- Gear housing of a two-finger gripper. Datum: axis at the motor frame's front face; z forward, x across, y through.
- Frame: 77 x 50 face, 28 mm bore 7 deep; M4 screws at (±17.5, ±8) reach 9.2 in; 3 mm dowel at (30, 12), 5 proud.
- Motor: 22 mm pilot, z -7 to -5. Its M3 heads at (±15.5, ±15.5) need a key from the front.
- Screw bearing: 19 x 7, z 3.5 to 10.5, 700 N forward; M20 x 0.75 retainer behind.
- Rack on the axis: ribs 9.9 x 14, teeth 18 x 8.8, sliding 16.7.
- Toothed sectors at x ±24, z 35.5: radius 17, 8 wide; bearings 16 x 4 from y -4.75, 450 N each.
- Passive pivots at x ±38, z 30: 8 mm bushes, 390 N.
- A lid fills y 0 to 10 from z = 15. Palm plate at z = 56.
- Links swing outside y ±11. 400 a year.

The screw needs an unsplit bearing seat in line with the motor, while the gears need an open side to go in. So the base, up to z = 15, is a full block, and only the part ahead of it is split at y = 0. Motor pilot and bearing seat are bored in that one block. The 700 N of grip thrust runs into a solid shoulder.

It is milled from 6061-T6. Hard anodising protects the groove, 10 mm wide and 7.1 deep, in which the rack's ribs slide.

The base slopes at 45° from the frame's 50 mm down to the 20 mm that fits between the links. Two notches 10 mm wide on each face let a key reach the motor screws.

The M4 threads start 2.5 mm inside the joint face, which leaves more of each short screw free to stretch. A 27.97 mm spigot centres the head in the frame.

CAD program (FreeCAD, mm):

```python
"""Head front. Its origin lies 70 mm behind the brief's datum: the motor frame's front face is at z = 70."""

import math
import FreeCAD as App
import Part
from FreeCAD import Vector

PITCH = {2: 0.4, 2.5: 0.45, 3: 0.5, 4: 0.7, 5: 0.8, 6: 1, 8: 0.75, 12: 1, 20: 0.75}  # fine threads from M8
LEAD_IN = 0.3
PLAY = 0.05  # at each face of a part that slides into place
SLIP = 0.03  # comes off a pin or spigot


class Hole:
    def __init__(self, d, depth, kind="plain", drill=0, bore=(), point=118):
        self.d = d
        self.depth = depth  # of the thread, the reamed length or the plain hole
        self.kind = kind  # plain, tap or ream
        self.drill = drill  # depth of the pilot; 0 goes through
        self.bore = bore  # counterbore: diameter, depth
        self.point = point

    @property
    def core(self):
        return {"plain": self.d, "tap": round(self.d - PITCH.get(self.d, 0), 2), "ream": round(self.d - 0.2, 1)}[self.kind]


def mirrored(points):
    """A half outline on +X, closed by its image."""
    return [*points, *[(-x, y) for x, y in reversed(points)]]


def four(x, y):
    return [(x, y), (-x, y), (-x, -y), (x, -y)]


def pair(*points):
    return [(s * x, y) for x, y in points for s in (1, -1)]


def polar(r, angle):
    return r * math.cos(math.radians(angle)), r * math.sin(math.radians(angle))


INNER_PIVOT, OUTER_PIVOT = (24, 105.5), (38, 100)  # x, z
BUSH_D = 8
WAIST_X = 38.5
BODY_Y = 25
BODY_END = 70
MOTOR_FACE = 63
MOTOR_WALL = BODY_END - MOTOR_FACE
MOTOR_PILOT = 22
PILOT_HIGH = 2
MOTOR_SCREWS = four(15.5, 15.5)
HEAD_X = 45
HEAD_Y = 10
HEAD_END = 126
PALM_X = 22
SLOPE_END = BODY_END + BODY_Y - HEAD_Y  # 45 degrees
SHOULDER_Z, CORNER_Z, SHOULDER_R = 88.5, 111.5, 4.5  # the inside corner is round
NOTCH_WIDE, NOTCH_FLOOR, NOTCH_END, NOTCH_R = 10, 12.4, 82.4, 3.1  # the driver's way to the motor screws
SPIGOT_D, SPIGOT_Z = 28, MOTOR_FACE + 0.2  # the spigot centres the head in the frame, and a dowel clocks it
NECK_DOWEL = [(30, 12)]
NECK_SCREWS = four(17.5, 8)  # from the motor room into the head
NECK_HOLE, NECK_RELIEF = Hole(4.5, MOTOR_WALL, bore=(7.5, 4.2)), 2.5  # the thread starts so far inside the head, so that 5.3 of each screw stretches
NECK_THREAD = Hole(4, 10.3, "tap", 11.5, bore=(NECK_HOLE.d, NECK_RELIEF))
HEAD_SCREWS, HEAD_DOWELS = pair((31, 89.5), (39.5, 109.5)), pair((39.5, 91))  # from behind
HEAD_THREAD = Hole(3, 6.2, "tap", 7.5)
HEAD_DOWEL_TIGHT, HEAD_DOWEL_SLIP = Hole(2.98, 5.1, "ream", 6.5), Hole(3.02, 5.6, "ream", 7)
BUSH_HOLE = Hole(BUSH_D, HEAD_Y, "ream")
PALM_SCREWS = four(12.5, 6.3)
PALM_THREAD = Hole(2.5, 6.3, "tap", 7.2)
SCREW_BEARING, BEARING_Z = (10, 19, 7), 73.5  # bore, outside, width; two rows take the thrust both ways
RING_ROOM, PILOT_END = 16.6, MOTOR_FACE + PILOT_HIGH + 0.5  # clear of the bearing's seals and of the lock nut
RETAINER_D = 20
RETAINER_THREAD = Hole(RETAINER_D, 5.7, "tap", 7.5, point=180)
MODULE = 1
TEETH = 32
WHEEL_R = MODULE * TEETH / 2
RACK_X = INNER_PIVOT[0] - WHEEL_R
GUIDE_X = 5
GUIDE_Y = 7.1
WHEEL_BEARING, COLLAR_Y, LIP_D = (8, 16, 4), 4.75, 11.6
WHEEL_SEAT_Y = COLLAR_Y + WHEEL_BEARING[2] + PLAY
POCKET_R, POCKET_Y, POCKET_ARC, POCKET_BACK, POCKET_CORNER = WHEEL_R + MODULE + 0.5, 4.5, 82, (8.6, 7.5), 3.2
CHANNEL_X = RACK_X + MODULE + 0.5


def polygon(points):
    return Part.Face(Part.makePolygon([*points, points[0]]))


def turned(profile):
    """The solid of a profile [(r, z), ...] about Z."""
    return polygon([Vector(r, 0, z) for r, z in profile]).revolve(Vector(0, 0, 0), Vector(0, 0, 1), 360)


def sink(part, tool, normal, points):
    """Cuts a turned tool at each point, its Z along the normal."""
    turn = App.Rotation(Vector(0, 0, 1), normal)
    for point in points:
        cutter = tool.copy()
        cutter.Placement = App.Placement(point, turn)
        part = part.cut(cutter)
    return part


def holes(part, hole, normal, points):
    """Sinks a hole at each point, against the normal."""
    r, core = hole.d / 2, hole.core / 2
    if hole.bore:
        mouth = [(hole.bore[0] / 2, 0), (hole.bore[0] / 2, -hole.bore[1]), (r, -hole.bore[1])]
    else:
        wide = r + LEAD_IN * (hole.kind != "plain")
        mouth = [(wide, 0), (r, r - wide)] if wide > r else [(r, 0)]
    cone = core / math.tan(math.radians(hole.point / 2))
    foot = [(core, -hole.depth), (core, -hole.drill), (0, -hole.drill - cone)] if hole.drill else [(0, -hole.depth)]
    return sink(part, turned([(0, 0), *mouth, (r, -hole.depth), *foot]), normal, points)


def at_y(y, points):
    return [Vector(x, y, z) for x, z in points]


def at_z(z, points):
    return [Vector(x, y, z) for x, y in points]


def rounded(solid, r):
    """Rounds the edges along Y."""
    return solid.makeFillet(r, [e for e in solid.Edges if e.BoundBox.YLength > 1])


def head_outline():
    points = mirrored([(WAIST_X, BODY_END), (WAIST_X, SLOPE_END), (HEAD_X, SHOULDER_Z), (HEAD_X, CORNER_Z), (PALM_X, HEAD_END)])
    solid = polygon(at_y(-BODY_Y, points)).extrude(Vector(0, 2 * BODY_Y, 0))
    corners = [e for e in solid.Edges
               if abs(abs(e.CenterOfMass.x) - WAIST_X) < 0.01 and abs(e.CenterOfMass.z - SLOPE_END) < 0.01]
    return solid.makeFillet(SHOULDER_R, corners)


def rack_way(half, deep, side):
    """A slot from the bearing's wall out through the palm end."""
    box = Part.makeBox(2 * half, deep, HEAD_END - SLOPE_END + 2 * POCKET_CORNER, Vector(-half, min(0, side * deep), SLOPE_END))
    return rounded(box, POCKET_CORNER)


def wheel_pockets(side):
    (x, z), (dx, dz), (back, high) = INNER_PIVOT, polar(POCKET_R, POCKET_ARC), POCKET_BACK
    top, middle, bottom = Vector(x - dx, 0, z + dz), Vector(x - POCKET_R, 0, z), Vector(x - dx, 0, z - dz)
    arc = Part.Arc(top, middle, bottom).toShape()
    lines = Part.makePolygon([bottom, Vector(x + back, 0, z - high), Vector(x + back, 0, z + high), top])
    pocket = Part.Face(Part.Wire([arc, *lines.Edges])).extrude(Vector(0, side * POCKET_Y, 0))
    pocket = rounded(pocket, POCKET_CORNER)
    return [pocket, pocket.mirror(Vector(0, 0, 0), Vector(1, 0, 0))]


def notches(side):
    high = NOTCH_END - BODY_END + NOTCH_R + 0.5
    y = min(side * NOTCH_FLOOR, side * (NOTCH_FLOOR + BODY_Y))
    return [rounded(Part.makeBox(NOTCH_WIDE, BODY_Y, high, Vector(x - NOTCH_WIDE / 2, y, z - high)), NOTCH_R)
            for x, z in pair((MOTOR_SCREWS[0][0], NOTCH_END))]


def gear_room(part, side):
    """Hollows the head on that side of y = 0 for rack, sectors and pivots."""
    seat = WHEEL_BEARING[1] / 2
    for tool in (*wheel_pockets(side), rack_way(CHANNEL_X, POCKET_Y, side), rack_way(GUIDE_X, GUIDE_Y, side)):
        part = part.cut(tool)
    wheel_seat = turned([(0, -POCKET_Y), (seat + LEAD_IN, -POCKET_Y), (seat, -POCKET_Y - LEAD_IN), (seat, -WHEEL_SEAT_Y),
                         (LIP_D / 2, -WHEEL_SEAT_Y), (LIP_D / 2, -HEAD_Y), (0, -HEAD_Y)])
    part = sink(part, wheel_seat, Vector(0, -side, 0), at_y(0, pair(INNER_PIVOT)))
    part = holes(part, BUSH_HOLE, Vector(0, side, 0), at_y(side * HEAD_Y, pair(OUTER_PIVOT)))
    return holes(part, PALM_THREAD, Vector(0, 0, 1), at_z(HEAD_END, [(x, y) for x, y in PALM_SCREWS if y * side > 0]))


spigot, pilot, seat, shoulder = (SPIGOT_D - SLIP) / 2, (MOTOR_PILOT + SLIP) / 2, SCREW_BEARING[1] / 2, BEARING_Z + SCREW_BEARING[2]
BACK, UNDER = Vector(0, 1, 0), Vector(0, 0, -1)

side_outline = [(-BODY_Y, BODY_END), (BODY_Y, BODY_END), (HEAD_Y, SLOPE_END), (0, SLOPE_END), (0, HEAD_END), (-HEAD_Y, HEAD_END), (-HEAD_Y, SLOPE_END)]
p = head_outline().common(polygon([Vector(-HEAD_X, y, z) for y, z in side_outline]).extrude(Vector(2 * HEAD_X, 0, 0)))
p = p.fuse(turned([(0, SPIGOT_Z), (spigot - LEAD_IN, SPIGOT_Z), (spigot, SPIGOT_Z + LEAD_IN), (spigot, BODY_END), (0, BODY_END)])).removeSplitter()
p = p.cut(turned([(0, SPIGOT_Z), (pilot + LEAD_IN, SPIGOT_Z), (pilot, SPIGOT_Z + LEAD_IN), (pilot, PILOT_END), (seat, PILOT_END), (seat, shoulder),
                  (RING_ROOM / 2, shoulder), (RING_ROOM / 2, SLOPE_END), (0, SLOPE_END)]))
p = holes(p, RETAINER_THREAD, UNDER, [Vector(0, 0, PILOT_END)])
for s in (1, -1):
    for notch in notches(s):
        p = p.cut(notch)
p = holes(p, NECK_THREAD, UNDER, at_z(BODY_END, NECK_SCREWS))
p = holes(p, HEAD_DOWEL_SLIP, UNDER, at_z(BODY_END, NECK_DOWEL))
p = gear_room(p, -1)
p = holes(p, HEAD_THREAD, BACK, at_y(0, HEAD_SCREWS))
p = holes(p, HEAD_DOWEL_TIGHT, BACK, at_y(0, HEAD_DOWELS))

result = p.removeSplitter()
Part.show(result)
```
